Four fixed fins a year are needed to steady the stern of a deep-sea vehicle, one on each side at the height of a cross shaft. Measured from the shaft's axis and the vehicle's centreline, each fin slides over a 49 mm tube that ends 348 mm out, and is drawn inward by an M10 rod 126 mm aft, against a 20 mm sleeve that ends 235 mm out; the hull's side lies about 209 mm out at 216 mm ahead of the shaft, 140 mm out at 74 mm aft and 61 mm out at 374 mm aft. A thruster plane tilts just beyond 352 mm, water passes at 2 knots, the fin takes knocks on deck, and it should weigh almost nothing in water.

Knocks on deck rule out a brittle or painted skin. HDPE is tough, needs no paint and is close to the density of water. At four a year it is milled from a block.

The section is a symmetric foil, about 80 mm thick at the hull and 535 × 75 mm at the tip. It is the same above and below, so one piece turned over serves the other side. The thickness leaves about 13 mm of plastic above and below the 49.2 mm tube bore at the tip. The tip ends flush with the tube at 348 mm, 4 mm clear of the tilting plane, and the root is cut to the hull's curve.

The rod's nut sits in a 28 mm recess, 300 mm out. It clamps 65 mm of plastic against the sleeve's end, so the hull isn't squeezed. The tip also has a shallow round recess ahead of the shaft, 40 mm across and 20 mm deep, which leaves about 8 mm of plastic between it and the tube bore.

CAD program (CadQuery, mm):

```python
"""Stabiliser. Built about the stern shaft's level, so that one piece serves both sides.
X runs aft from the vehicle's nose, with the shaft's axis at 3046; Y runs out from the centreline, and Z up from the shaft's axis."""

import cadquery as cq

BOLT_HOLE = 13
BOLT_RECESS = 28
STERN_X = 3046
EDGE_T = 4
OUTRIGGER_HOLE = 49.2
OUTRIGGER_END = 348
STABILISER_FOILS = (40, 2843, 560, 85), (OUTRIGGER_END, 2868, 535, 75)  # y, leading edge, chord, thickness
STABILISER_ROOT = [(2830, 209), (3120, 140), (3420, 61)]
TIP_RECESS = 2993, 40, 20  # in a stabiliser's tip, ahead of the shaft: x, diameter, depth
TIE_X, TIE_SEAT, TIE_SLEEVE_D, TIE_SLEEVE_END = 3172, 300, 20, 235  # rod through both stabilisers


def peg(x, y, d, length):
    """Cylinder that starts at the point and runs outboard, or inboard if the length is negative."""
    return cq.Workplane("XZ", origin=(x, y, 0)).circle(d / 2).extrude(-length)


def foil_side(lead, chord, thick):
    """One side of a NACA four-digit foil, from the leading edge aft."""
    shares = [(k / 12) ** 2 for k in range(13)]
    return [(lead + chord * s, 5 * thick * (0.2969 * s ** 0.5 - 0.126 * s - 0.3516 * s ** 2 + 0.2843 * s ** 3 - 0.1036 * s ** 4) + EDGE_T / 2 * s) for s in shares]


def foil(at, lead, chord, thick):
    side = foil_side(lead, chord, thick)
    points = [(x, -y) for x, y in side[:0:-1]] + side
    return (
        cq.Workplane("XZ", origin=(0, at, 0))
        .spline(points, parameters=list(range(len(points))))
        .close()
        .val()
    )


# A straight-tapered wing through two stations
wing = cq.Solid.makeLoft([foil(*station) for station in STABILISER_FOILS], True)

# Cuts the wing's root to the hull's line
a, b, c = STABILISER_ROOT
root = (
    cq.Workplane("XY")
    .moveTo(*a)
    .threePointArc(b, c)
    .lineTo(c[0], c[1] - 300)
    .lineTo(a[0], a[1] - 300)
    .close()
    .extrude(100, both=True)
)

fin = (
    cq.Workplane(obj=wing)
    .cut(root)
    .cut(peg(STERN_X, 0, OUTRIGGER_HOLE, 400))
    .cut(peg(TIP_RECESS[0], OUTRIGGER_END, TIP_RECESS[1], -TIP_RECESS[2]))
    .cut(peg(TIE_X, TIE_SEAT, BOLT_RECESS, 100))
    .cut(peg(TIE_X, 0, BOLT_HOLE, 400))
    .cut(peg(TIE_X, 0, TIE_SLEEVE_D + 0.2, TIE_SLEEVE_END))
)

result = fin
```
